Eighteen pedestals carry a 16 t steel ring for welding. In each, two upright plates link a lower table to a top plate and take the load between them. That makes 36 a year, all alike.

Datum: the pedestal's front edge, on the lower table.
- Table and top plate are mild steel, 400 mm apart and 1,170 mm long.
- A folded cover reaches 6 mm back from the front edge.
- The legs stand under the table at 190 and 1,000 mm.
- The pad that carries the ring stands on top at 170 mm, but at 640 mm on two of the pedestals. The same part must serve both.
- The ring puts 8.7 kN on each pad if shared evenly. Allow 26 kN, since it won't be.
- The part is welded; indoor use.

Most pads stand almost above the front legs, so the load goes straight down and a flat plate on edge carries it. Only the pad at 640 mm makes a beam of it. S235, laser-cut, 10 mm thick, 1,125 mm long and 400 mm high, fits between the plates. It begins 30 mm from the front edge, clear of the cover, and stops 15 mm short of the rear.

Behind the front legs three windows of 140 x 220 mm take out some 7 kg of 35 kg. The pad at 640 mm stands above the first of them, so the windows sit low and leave 120 mm of plate above. The rear leg takes 13 × 450 / 810 = 7.2 kN from each plate, past the next window. This bends the strip above it with 7,200 × 70 = 504,000 N·mm. With a section modulus of 10 × 120² / 6 = 24,000 mm³ that is 21 MPa, even without the top plate's help.

The third window lies above the rear leg, so the 60 mm strip below it must carry the leg's push to the solid plate 30 mm further forward. That bends it with at most 7,200 × 30 = 216,000 N·mm. With a section modulus of 10 × 60² / 6 = 6,000 mm³ that is 36 MPa.

The 50 mm posts between the windows bend most, since they tie the strips above and below into one beam. The strips' middles are 310 mm apart and the windows follow each other every 190 mm, so the first post takes 7,200 × 190 / 310 = 4,400 N lengthwise. Over half the windows' height this bends it with 4,400 × 110 = 484,000 N·mm. With a section modulus of 10 × 50² / 6 = 4,170 mm³ that is about 116 MPa, and S235 yields at 235 MPa.

CAD program (CadQuery, mm):

```python
"""Pedestal web, drawn lying flat: X runs back from the pedestal's front edge, Y up from the table."""

import cadquery as cq

BOX = (560, 700, 400)

PEDESTAL_LONG = 1170
TABLE_T = 10

windows = (
    cq.Workplane("XY")
    .pushPoints([(x, 170) for x in (660, 850, 1040)])
    .rect(140, 220)
    .extrude(TABLE_T)
    .edges("|Z")
    .fillet(15)
)

result = (
    cq.Workplane("XY")
    .box(PEDESTAL_LONG - 15 - 30, BOX[2], TABLE_T, centered=False)
    .translate((30, 0, 0))
    .cut(windows)
)
```
